The upper floor of a small robot carries its electrics, about 1 kg in all. Positions are x, y in mm from the middle of the front edge, y to the rear.

- Posts, M4: (±112, 9), (±112, 127).
- Right relay board, M3: x 55 and 113, y 26, 106, 165.
- Left relay board, M3: x −120 and −73, y 30, 103, 165.
- Controller, M3: (−57.5, 25.3), (2.5, 13.5), (30.4, 80.9), (−25, 103.9).
- Switch bracket below, M3: (14, 152), (42, 152).
- Resistor plate, 8 mm below, up to 90 °C, M3: (32, 48), (−64, 66).
- A battery holder, 60 × 30 mm, stands at the rear edge, centred on x = −24.
- About a dozen wires, up to 2.6 mm thick, must pass down near (15, 116).
- Keep within the chassis's 250 mm width.
- One is needed.

Nearly everything bolts to one flat surface at many scattered points, so the deck is a single laser-cut sheet: all the holes come in one pass, in the right places, with no marking out. Acrylic also insulates the solder side of the boards.

The outline is 250 × 180 mm. That covers the boards, except for one corner of the controller, which stands 9 mm out past the front edge while all its screws land on the sheet, and leaves room for the battery holder along the rear. The rear corners are rounded to 8 mm and the front ones to 2 mm.

The sheet is 3 mm thick. As a beam 180 mm wide over the 224 mm between posts, with 10 N spread on it, it sags about 1.2 mm at a stress of 1 MPa. Holes are 4.5 mm for the posts and 3.4 mm for the rest.

A 40 × 21 mm window with 3 mm corners takes the wires. It is much larger than the bundle, so the wires can bend through it and connectors can follow.

Heat is the weak point. Acrylic softens not far above the temperature expected at the resistor plate's screws, so the first long run should be watched.

The part in build123d (millimetres):

```python
"""Deck. Here y counts from the front axle, 78 mm ahead of the deck's front edge; z = 0 is the underside."""

from build123d import *

THIN = 3
M3_HOLE = 3.4
M4_HOLE = 4.5
HALF_WIDTH = 125
POST_X = 112
POST_YS = (87, 205)
DECK_FRONT, DECK_REAR, DECK_CORNER = 78, 258, 8
WINDOW = (-5, 35, 184, 205)  # cable way: x from, to, y from, to
RIGHT_BOARD = dict(at=(79.5, 88), side=1, inner=29.5, outer=38.5, length=160, pairs=(29.5, 78.5, 140.5), plug_x=24, motors=((33,), (79, 111), (143,)), power=111, signals=(33, 79, 140), holes=(16, 96, 155), low=False)
LEFT_BOARD = dict(at=(-95.5, 100), side=-1, inner=27.5, outer=29.5, length=148, pairs=(32.5, 66.5, 119.5), plug_x=21.5, motors=((22,), (66,), (125,)), power=96, signals=(30, 50, 122), holes=(8, 81, 143), low=True)
PCB_INSET = 5
CONTROL_AT = (-66, 96)
CONTROL_TURN = -22.5
CONTROL_HOLES = [(5, 10), (65, 22), (65, 95), (5, 95)]
SINK_AT = (-16, 135)
SINK_HOLES = ((48, -9), (-48, 9))
PANEL_X = 28
PANEL_Y = 244
PANEL_HOLES = ((-14, 14), (14, 14))
CUT = Mode.SUBTRACT


def both(*points):
    """Each point and its mirror image in x."""
    return [(s * x, y) for x, y in points for s in (-1, 1)]


def board_holes(board):
    return [(board["side"] * x, y) for x in (PCB_INSET - board["inner"], board["outer"] - PCB_INSET) for y in board["holes"]]


x0, x1, y0, y1 = WINDOW
control = Pos(*CONTROL_AT) * Rot(0, 0, CONTROL_TURN)
with BuildPart() as deck:
    with BuildSketch() as outline:
        with Locations((0, (DECK_FRONT + DECK_REAR) / 2)):
            Rectangle(2 * HALF_WIDTH, DECK_REAR - DECK_FRONT)
        fillet(outline.vertices().group_by(Axis.Y)[-1], DECK_CORNER)
        fillet(outline.vertices().group_by(Axis.Y)[0], 2)
        with Locations(*both(*[(POST_X, y) for y in POST_YS])):
            Circle(M4_HOLE / 2, mode=CUT)
        with Locations(*[(b["at"][0] + x, b["at"][1] + y) for b in (LEFT_BOARD, RIGHT_BOARD) for x, y in board_holes(b)], *[(control * Pos(*p)).position for p in CONTROL_HOLES]):
            Circle(M3_HOLE / 2, mode=CUT)
        with Locations(((x0 + x1) / 2, (y0 + y1) / 2)):
            RectangleRounded(x1 - x0, y1 - y0, 3, mode=CUT)
        with Locations(*[(PANEL_X + x, PANEL_Y - y) for x, y in PANEL_HOLES], *[(SINK_AT[0] + x, SINK_AT[1] + y) for x, y in SINK_HOLES]):
            Circle(M3_HOLE / 2, mode=CUT)
    extrude(amount=THIN)

result = deck.part
```
